A hand-swung mast must stop softly after almost a full turn, against one upright finger that gives a little either way. Sizes are radii from the mast's axis and heights from the top of a fixed 6 mm disc. The finger stands in a box, 82.5 to 106.5 mm out and 44 mm across inside, reaching from 8 to 88 mm below; 18 mm of rubber lines each side. It rises through a window in the disc, 81 to 108 mm out. The rib that strikes it spans radii up to 110 mm and begins 2 mm above the disc; the mast turns at 79.5 mm, and a brake pad sweeps outside 114 mm. A hard push gives 4.2 kN at the finger. It must stay captive if glue fails. Sixty a year.

The rubber leaves an 8 mm slot, so the finger is 8 mm plate. In the box it is 23 mm wide, with 0.5 mm of play at each edge.

The rib strikes about 10 mm above the disc, 18 mm above the box's mouth. The rubber takes the force up gradually, so bending peaks some way inside the box, at about 4.2 kN × 26 mm = 109 N m. On 245 mm³ that is about 445 MPa. Mild steel would bend. Wear steel of 450 HB does not, and it resists the hammering of the rib.

Above the disc the finger begins at 92 mm, clear of the turning mast, and stands 18 mm high. A nose reaches out to 112 mm, 3 mm above the disc. It overlaps the window's edge by 4 mm, so a loose finger drops 3 mm and hangs there. It also stays 2 mm inside the brake pad's path.

Laser cutting gives the whole profile, with no machining of hard plate.

The part in FreeCAD (millimetres):

```python
"""Stop finger. x runs outward from the mast's axis, and y up from the disc's top face."""

import FreeCAD as App
import Part
from FreeCAD import Vector

PIPE_D = 159
DISC_T = 6
BUFFER_BOX = (30, 50, 3)
BUFFER_L = 80
BUFFER_DROP = 2
STOP_FINGER_T = 8
STOP_FINGER_W = 23
STOP_FINGER_FROM = 92
STOP_FINGER_UP = 18
STOP_NOSE_L, STOP_NOSE_LIFT = 6, 3  # the finger's nose reaches over the disc, so that it cannot drop out of its box
BUFFER_R = (PIPE_D + BUFFER_BOX[0]) / 2

inner, outer, low = BUFFER_R - STOP_FINGER_W / 2, BUFFER_R + STOP_FINGER_W / 2, -DISC_T - BUFFER_DROP - BUFFER_L
nose = [(outer, STOP_NOSE_LIFT), (outer + STOP_NOSE_L, STOP_NOSE_LIFT), (outer + STOP_NOSE_L, STOP_FINGER_UP)]
points = [(inner, low), (outer, low), *nose, (STOP_FINGER_FROM, STOP_FINGER_UP), (STOP_FINGER_FROM, 0), (inner, -DISC_T)]
outline = Part.makePolygon([Vector(x, y, 0) for x, y in points + points[:1]])
finger = Part.Face(outline).extrude(Vector(0, 0, STOP_FINGER_T))

result = finger
Part.show(result)
```
